- Fixed upright of a hanging lift mast. It joins the flange under the crane carriage to the guide head in which the lifting slide runs.
- Datum: lower edge of the guide head's pad, a plate 146 x 280 x 14 mm welded to the column's front face. The flange's underside is 935 mm higher.
- M8 screws come through the pad from behind, 63 mm to each side of the centre line, with heads 13 mm across.
- Two brackets for a control box are welded to the rear face, centred 531 mm up.
- Worst load: 3.1 kN m of bending at the top, when the crane hits its stop.
- The lower end stays open, about 1.5 m above the floor, where hands can reach it.
- 60 a year.

The bending can come from any side, so a square tube suits. The screw heads start 56.5 mm from the centre line, which limits the width to 113 mm less room for a tool. A 100 mm tube leaves 6.5 mm beside each head.

With a 5 mm wall the section modulus is about 54 cm³, and 3.1 kN m bends it with 57 MPa. S235 has ample margin, and the flat faces take the pad and the brackets without shaping.

The tube is sawn square to 935 mm. The upper end disappears into the flange's weld. The lower end stays open, so its edges get a 0.4 mm chamfer, ground by hand because the piece is too long to tumble. Powder coating follows welding, so that no weld burns it.

The part in CadQuery (millimetres):

```python
"""Column."""

import cadquery as cq

EDGE_BREAK = 0.4  # ground on the cut edges of pieces too large to tumble
CARRIAGE_TOP = 2625
NECK_L = 75
MAST_FLANGE_T = 15
PACKER_T = 40
COLUMN_TOP = CARRIAGE_TOP - NECK_L - 2 * MAST_FLANGE_T - PACKER_T
HEAD_Z = 1545
COLUMN = 100
COLUMN_WALL = 5
COLUMN_R = 10


def square_tube(side, wall, r, length):
    bore = side - 2 * wall
    outer = cq.Workplane("XY").rect(side, side).extrude(length).edges("|Z").fillet(r)
    inner = cq.Workplane("XY").rect(bore, bore).extrude(length).edges("|Z").fillet(r - wall)
    return outer.cut(inner)


column = square_tube(COLUMN, COLUMN_WALL, COLUMN_R, COLUMN_TOP - HEAD_Z)
column = column.faces("<Z").edges().chamfer(EDGE_BREAK)  # the open lower end

result = column
```
